The roller head of a pod sheller is driven through an intermediate shaft that must turn at 425 r/min. The motor runs at 1,700 r/min, with a pulley of 50 mm pitch diameter for an XPZ V belt. We need the driven pulley.

From the belt's mid-plane, the shaft, 14.98 mm in diameter, ends 17 mm outboard. A pinion's hub comes to within 17.5 mm on the inboard side. A guard surrounds the pulley at 112 mm radius, and its face is 29.6 mm outboard.

Rated torque on the shaft is 12.4 Nm, and jams make the belt slip. The head overhangs the front of the machine, so weight counts. The guard is not watertight. Quantity: 300 a year.

The speeds call for 50 × 1,700 / 425 = 200 mm of pitch diameter. The groove follows ISO 4183 for this belt: 8.5 mm wide at the pitch line, 38° included, 11 mm deep. That makes the outside 204 mm, 10 mm clear of the guard.

The rim is 14 mm wide and the web is left solid at the same width, so the pulley is plain turning from bar. In aluminium 6061-T6 it weighs about 1.1 kg; steel would be 3.3 kg. It is anodised against the damp.

A 28 mm hub, 10 mm long, points outboard and ends flush with the shaft. That leaves the pinion's side free and the pin within reach. The bore is 15 mm, and a 5 mm cross hole through the hub takes a spring pin. At 12.4 Nm the pin presses on the aluminium with about 18 MPa.

The part in CadQuery (millimetres):

```python
"""Head pulley."""

import cadquery as cq
from math import radians, tan

PIN_D = 5
BORE = 15
LAY_PD = 200
RIM_W, GROOVE_W, GROOVE_DEEP, GROOVE_OVER = 14, 8.5, 11, 2
PULLEY_HUB_D = 28
PULLEY_HUB_L = 10


def turned(*points):
    """A round piece from its half section, (radius, z)."""
    return cq.Workplane("XZ").polyline(points).close().revolve(360, (0, 0, 0), (0, 1, 0))


def cross_hole(z):
    """The pin hole's drill, along x through the hub."""
    return cq.Workplane("YZ", origin=(0, 0, z)).circle(PIN_D / 2).extrude(PULLEY_HUB_D, both=True)


def groove(pitch_d):
    """The V groove's section, (radius, z), about the belt's plane."""
    slope = tan(radians(17 if pitch_d <= 80 else 19))
    top, bottom = GROOVE_W / 2 + GROOVE_OVER * slope, GROOVE_W / 2 - (GROOVE_DEEP - GROOVE_OVER) * slope
    r = pitch_d / 2 + GROOVE_OVER
    return [(r, -top), (r - GROOVE_DEEP, -bottom), (r - GROOVE_DEEP, bottom), (r, top)]


def make_pulley(pitch_d, hub_d, hub_l, bore):
    r, end = pitch_d / 2 + GROOVE_OVER, -RIM_W / 2 - hub_l
    return turned(
        (bore / 2, end),
        (hub_d / 2, end),
        (hub_d / 2, -RIM_W / 2),
        (r, -RIM_W / 2),
        *groove(pitch_d),
        (r, RIM_W / 2),
        (bore / 2, RIM_W / 2),
    )


PULLEY_PIN_Z = -(RIM_W + PULLEY_HUB_L) / 2

result = make_pulley(LAY_PD, PULLEY_HUB_D, PULLEY_HUB_L, BORE).cut(cross_hole(PULLEY_PIN_Z))
```
